- Holds a gearbox down on the deck of a small robot car; one stands on each side face, and two M3 screws run through both.
- Datum: deck's upper face, on the centre line of the screws.
- Deck: 3 ± 0.3 mm acrylic, with an opening 12 long beside each side face of the gearbox, reaching 0.15 under it. The inboard one is a slot 3.5 wide; the outboard one is a notch 1.65 deep, open at the deck's edge. Its underside is 18.5 above the floor, and 12 must stay free.
- Gearbox: 23 high, screw holes at heights 2.75 and 20.25.
- A battery box stands 5.2 to one side of the centre line, from 1 mm above the deck.
- Facing the screws, the wheel turns 6.15 outboard of the gearbox face; screw heads are 2.4 high.
- Load on a pair: 3.9 N upward, 20.5 ahead of the screws, and 0.094 N m of drive torque.
- 160,000 a year, for a low-cost kit.

A flat T does this without bending or threads, and it nests in the offcuts of the deck's own 3 mm acrylic, laser cut. With a 2.4 mm screw head it leaves 0.75 mm to the wheel.

The head is 16 mm wide and 4 mm deep, catches 2 mm of deck at each end of the opening and leaves 14.5 mm to the floor. Outboard the deck ends 1.5 mm from the gearbox, so only half of the head's thickness bears there. The tab fills the opening at 11.7 mm. Above the deck the stem narrows to 9.7 mm and passes the battery box by 0.35 mm; at the tab's width it would hit it.

The screw holes are 3.4 mm wide and 4 mm long. That lets the head be pushed up tight under sheet from 2.7 to 3.3 mm before the screws clamp.

The pair resists 3.9 x 20.5 + 94 = 174 N mm. Half of that across a screw hole gives about 2 MPa. Small round reliefs keep the corners under the deck from being sharp.

The part in build123d (millimetres):

```python
"""T bracket. y = 0 lies level with the lower deck's upper face. The tab fills the deck's slot; the stem is narrower, to pass the battery box.
The screw holes are long, so that the head is pushed up tight under thick or thin sheet before the screws clamp it."""

from build123d import *

SHEET, SHEET_SCATTER = 3, 0.3
EDGE_R = 1
M3_CLEAR = 3.4
TAB_W, STEM_W, STEM_H, HEAD_W, HEAD_H, BRACKET_R, RELIEF_R = 11.7, 9.7, 24.5, 16, 4, 2, 0.5
MOUNT_PITCH = 17.5
CASE_W = 23


def both_sides(*points):
    return [(side * x, y) for x, y in points for side in (1, -1)]


half = [(TAB_W / 2, -SHEET), (TAB_W / 2, -2 * RELIEF_R), (STEM_W / 2, -RELIEF_R), (STEM_W / 2, STEM_H)]
with BuildPart() as bracket:
    with BuildSketch() as plan:
        Polygon(*half, *[(-x, y) for x, y in reversed(half)], align=None)
        fillet(plan.vertices().group_by(Axis.Y)[-1], BRACKET_R)
        with Locations(*both_sides((TAB_W / 2, RELIEF_R - SHEET))):
            Circle(RELIEF_R, mode=Mode.SUBTRACT)
        with Locations((0, -SHEET - HEAD_H / 2)):
            Rectangle(HEAD_W, HEAD_H)
        fillet(plan.vertices().group_by(Axis.Y)[0], EDGE_R)
        with Locations(*[(0, CASE_W / 2 + way * MOUNT_PITCH / 2) for way in (1, -1)]):
            SlotCenterToCenter(2 * SHEET_SCATTER, M3_CLEAR, rotation=90, mode=Mode.SUBTRACT)
    extrude(amount=SHEET)

result = bracket.part
```
